The pilot's seat in an open toy cockpit.

- Axes: x rearward, y from the middle, z up.
- At its front, an axle along y passes through a floor lug at x 21, z 13, which is 2.6 mm thick at its root and 2.3 mm at the hole. The lug's hole is round, 4.9 mm.
- At its head, an axle along y passes through two beams at x 44, z 44. Their holes are round too, and their inner faces lie at y ±4.1.
- Both axles are cross-shaped, 4.7 mm across with 1.8 mm arms. The seat must keep them from sliding out. The front one is 15.8 mm long, the other 23.8 mm.
- Room: y ±20, and above the floor, whose top is z 7.9 at most.
- It should look like a bucket seat, and bear a lift of 5.4 N.
- Fitted by hand. 50,000 a year.

The lug and beams have round holes, so the seat itself must grip the axles. It does so with a cross bore at each end.

The head is 7.8 mm wide and fits the 8.2 mm between the beams. The front roll is 15.8 mm wide, as long as its axle, with a slot for the lug that widens from 2.9 to 3.1 mm. Between them lie a flat cushion and a back that leans 15 degrees, both 1.3 mm thick and 23.4 mm wide. Side rims 2 mm high stiffen the back and make the bucket shape.

The two axles hold the seat at points 39 mm apart, so it cannot rock and needs no other fixing.

Cushion and back meet at 105 degrees. The injection mould opens forward and 30 degrees upward, between the two, so neither face is undercut and both come from plain mould halves. Slides form the cross bores. ABS gives the stiffness and a clean coloured surface.

The part in FreeCAD (millimetres):

```python
"""Seat. The crease lies on the y axis; in the hull, whose axes are the brief's, it is at x 41, z 12.5.
Here z points the way the mould opens, forward and 30 degrees upward, and x points up and 30 degrees rearward."""

import math
import FreeCAD as App
import Part
from FreeCAD import Vector

U = 8  # hole pitch
THICK = 7.8  # a piece of one module, along its holes
WIDE = 7.4  # a beam, across its holes
DRAFT = 0.8
PLAY = 0.06
AXLE, AXLE_ARM = 4.7, 1.8  # cross axle of the system
AXLE_GRIP = 0.04  # a cross bore bears only on the tips of one arm and springs oval: an axle slides in with 6 to 20 N
NECK_Z, NECK_FRONT = 44, 44
LUG = 2.6
SEAT_FOOT, SEAT_CREASE, SEAT_LEAN = (21, 13), (41, 12.5), 15  # x, z in the hull; degrees
SEAT_WIDE, SEAT_WALL, SEAT_RIM, BACK_LONG, CUSHION_LONG = 23.4, 1.3, 2, 26.5, 15
X, Y, Z = Vector(1, 0, 0), Vector(0, 1, 0), Vector(0, 0, 1)


def span(modules):
    """Length of a piece that fills so many modules."""
    return modules * U - (U - THICK)


def polar(length, angle):
    return length * math.cos(math.radians(angle)), length * math.sin(math.radians(angle))


def prism(edges, wide):
    """A closed outline in the xz plane, extruded along y to both sides."""
    profile = Part.Face(Part.Wire(edges))
    return profile.translated(Y * (-wide / 2)).extrude(Y * wide)


def cross_section(size, arm, short=0.0):
    """Outline in the xz plane. The arm along x is shorter by short."""
    half, fillet = arm / 2, 0.4
    inner = half + fillet
    middle = inner - fillet * math.sqrt(0.5)
    edges = []
    for u, v, long in ((Z, X, size), (X, -Z, size - short), (-Z, -X, size), (-X, Z, size - short)):
        tip = math.sqrt((long / 2) ** 2 - half ** 2)
        edges += [
            Part.LineSegment(u * inner - v * half, u * tip - v * half).toShape(),
            Part.Arc(u * tip - v * half, u * (long / 2), u * tip + v * half).toShape(),
            Part.LineSegment(u * tip + v * half, u * inner + v * half).toShape(),
            Part.Arc(u * inner + v * half, (u + v) * middle, u * half + v * inner).toShape(),
        ]
    return edges


def bore_section():
    """Clear of the axle but for two tips."""
    return cross_section(AXLE + PLAY, AXLE_ARM + PLAY, PLAY + AXLE_GRIP)


def cross_bore(deep):
    """A bore that grips a cross axle, about the origin along y."""
    return prism(bore_section(), deep)


def in_seat(x, z):
    """A point of the hull in the seat's own x and z, in which neither cushion nor back overhangs."""
    rear, up = x - SEAT_CREASE[0], z - SEAT_CREASE[1]
    c, s = polar(1, SEAT_TILT)
    return Vector(up * c + rear * s, 0, up * s - rear * c)


SEAT_TILT = 2 * SEAT_LEAN
SEAT_HEAD_AT, SEAT_FOOT_AT = in_seat(NECK_FRONT, NECK_Z), in_seat(*SEAT_FOOT)


def seat_line(out):
    """The seat's face from the side, or a line that lies so far in front of it: front edge, crease, shoulders."""
    (x, z), (up, rear) = SEAT_CREASE, polar(1, SEAT_LEAN)
    crease = (x - out * (1 - rear) / up, z + out)
    return [in_seat(x - CUSHION_LONG, z + out), in_seat(*crease), in_seat(x + BACK_LONG * rear - out * up, z + BACK_LONG * up + out * rear)]


face, back, rim = seat_line(0), seat_line(-SEAT_WALL), seat_line(SEAT_RIM)
r = WIDE / 2
part = prism(Part.makePolygon(back + face[::-1] + back[:1]).Edges, SEAT_WIDE)

# rims
rim_top = rim[2] - (rim[2] - rim[1]).normalize()
rim_front = face[1] + (face[0] - face[1]).normalize() * SEAT_RIM
side = prism(Part.makePolygon([face[1], face[2], rim_top, rim_front, face[1]]).Edges, 1.5 * SEAT_WALL)
side_y = SEAT_WIDE / 2 - 0.75 * SEAT_WALL
added = [side.translated(Y * -side_y), side.translated(Y * side_y)]

for centre, k, way, wide in ((SEAT_HEAD_AT, 2, 1, THICK), (SEAT_FOOT_AT, 0, -1, span(2))):  # head rest and front roll, each on an axle
    inner = centre.x - way * (r + 0.15)
    start = centre - X * (way * r)
    # the underside runs from the back of the seat until it meets the roll
    run = (centre + Vector(way, 0, -r + 0.3) - back[k]).normalize()
    offset = back[k] - centre
    along = offset.dot(run)
    end = back[k] + run * (-along - math.sqrt(along ** 2 - offset.dot(offset) + r ** 2))
    outline = Part.makePolygon([end, back[k], face[k], face[k] * (inner / face[k].x), start]).Edges
    outline.append(Part.Arc(start, centre + Z * r, end).toShape())
    added.append(prism(outline, wide))
part = part.multiFuse(added).removeSplitter()

# slot for the floor's lug
low, high = SEAT_FOOT_AT.z - U, SEAT_FOOT_AT.z + U
half = (LUG + 0.2) / 2
half_top = half + 2 * U * math.tan(math.radians(DRAFT))
slot_x = SEAT_FOOT_AT.x - (U + 1) / 2
slot = Part.Face(Part.makePolygon([
    Vector(slot_x, -half, low),
    Vector(slot_x, half, low),
    Vector(slot_x, half_top, high),
    Vector(slot_x, -half_top, high),
    Vector(slot_x, -half, low),
])).extrude(X * (U + 1))
part = part.cut(slot)

for p in (SEAT_HEAD_AT, SEAT_FOOT_AT):
    part = part.cut(cross_bore(2 * U).translated(p))

result = part.removeSplitter()
Part.show(result)
```
